- Driven one of two rollers that shear a pasta sheet, up to 2 mm thick, into 6.3 mm ribbons.
- Datum: on the axis, midway between the two bushes, Z toward the drive end.
- Opposite roller: 17 mm away, core 10.5 mm, eleven lands 17.8 mm across and 6.2 mm wide, centred every 12.6 mm from Z -66.15 to 59.85. Flanks must run clear.
- Stripper teeth, 5.4 mm wide, ride on a 10.5 mm core between this roller's lands.
- Bushes: 8 mm bore, from 69.7 to 74.1 mm either side of the middle. Endwise location at the negative end only, float under 0.1 mm.
- Gear: bore 8 mm with flats 6 mm apart, Z 74.4 to 79.4.
- Drive cup: bore 8.1 mm, Z 79.8 to 84.8, with two opposed slots 2.2 mm wide and 4 mm deep from its open end.
- Torque 3 N m. A jam must break something cheap below 10 N m.
- Food contact; 30,000 a year.

One bar of 303 stainless, which machines freely, is turned on a centre with grooves and journals in one set-up. That keeps the eleven lands true to each other.

The lands are 17.8 mm across, so they overlap the opposite ones by 0.8 mm. At 6.2 mm wide in 6.4 mm grooves they have 0.1 mm a side, and their edges stay square to shear. The 10.5 mm core leaves 2.85 mm for the dough.

A shoulder and a groove for a 5 mm E-clip hold the roller at its free-end bush with 0.05 mm of float, half the side clearance. The journals are 7.94 mm.

Two flats, 5.9 mm apart, start at Z 74.4 and drive the gear. Beyond it, a 1.99 mm reamed hole grips a 2 mm brass pin that engages the cup's slots. At 3 N m the pin sees about 3000 / 8.1 / 3.14 = 118 MPa. It should shear at 7 to 8 N m, which is still to be tested.

CAD program (OpenSCAD, mm):

```openscad
// Drive roller.

$fn = 96;

SPAN = 141;
CHAMFER = 0.3;
RIBBON = 6.3;
LANDS = 11;
SIDE_PLAY = 0.1;
END_FLOAT = 0.05;
LAND_W = RIBBON - SIDE_PLAY;
BODY_END = LANDS * RIBBON;
BODY_FACE = BODY_END - SIDE_PLAY / 2;
ROLLER_D = 17.8;
GROOVE_D = 10.5;  // room for a sheet of 2 under the opposite land
ROLLER_BUSH = [8, 11, 3.6, 13.5, 0.8, 0.05];
RUN_PLAY = 0.06;
SLIP_PLAY = 0.1;
LOOSE_PLAY = 0.3;
JOURNAL_D = ROLLER_BUSH[0] - RUN_PLAY;
JOURNAL_END = SPAN / 2 + ROLLER_BUSH[2];
SHOULDER = SPAN / 2 - ROLLER_BUSH[4] - END_FLOAT / 2;
ROLLER_CLIP = [5, 11, 0.7];
CLIP_EDGE = 1.2;
FREE_CLIP_AT = JOURNAL_END + END_FLOAT / 2 + ROLLER_CLIP[2];
FREE_END = FREE_CLIP_AT + CLIP_EDGE;
GEAR_W = 5;
GEAR_FLATS = 6;
GEAR_AT = JOURNAL_END + LOOSE_PLAY;
GEAR_END = GEAR_AT + GEAR_W;
CUP_DEPTH = 5;
PIN_D = 2;
PIN_AT = GEAR_END + 1.9;
PIN_HOLE = PIN_D - 0.01;  // reamed under size: only its grip keeps the m6 pin in
STUB_END = GEAR_END + CUP_DEPTH;
EPS = 0.01;

// Where the lands lie; first is 0 if the roller starts with a land at the free end, 1 if with a groove.
function land_centres(first) =
    [for (k = [0 : LANDS - 1]) -BODY_END + (2 * k + first + 0.5) * RIBBON];

// Half profile of the groove of a clip that bears on its lower wall.
module clip_groove(wall, groove_d, outside, thickness) {
    translate([groove_d / 2, wall])
        square([(outside - groove_d) / 2, thickness + SLIP_PLAY]);
}

// Half profile of the journals, chamfered at both ends.
module journals(end) {
    r = JOURNAL_D / 2;
    polygon([
        [0, -FREE_END],
        [r - CHAMFER, -FREE_END],
        [r, -FREE_END + CHAMFER],
        [r, end - CHAMFER],
        [r - CHAMFER, end],
        [0, end]
    ]);
}

// What the two flats take off, from the gear's place to the end.
module flats(end) {
    for (side = [0, 1])
        mirror([0, side, 0])
            translate([-ROLLER_D / 2, (GEAR_FLATS - SLIP_PLAY) / 2, GEAR_AT])
                cube([ROLLER_D, ROLLER_D / 2, end - GEAR_AT + EPS]);
}

// Core, square-edged lands, journals, and two flats that run from the gear's place to the drive-side end.
module roller(first, end) {
    difference() {
        rotate_extrude()
            difference() {
                union() {
                    translate([0, -SHOULDER])
                        square([GROOVE_D / 2, SHOULDER + BODY_FACE]);
                    for (z = land_centres(first))
                        translate([0, z - LAND_W / 2])
                            square([ROLLER_D / 2, LAND_W]);
                    journals(end);
                }
                clip_groove(-FREE_CLIP_AT, ROLLER_CLIP[0], ROLLER_CLIP[1], ROLLER_CLIP[2]);
            }
        flats(end);
    }
}

module pin_hole() {
    translate([0, 0, PIN_AT])
        rotate([0, 90, 0])
            cylinder(d = PIN_HOLE, h = ROLLER_D, center = true);
}

difference() {
    roller(1, STUB_END);
    pin_hole();
}
```
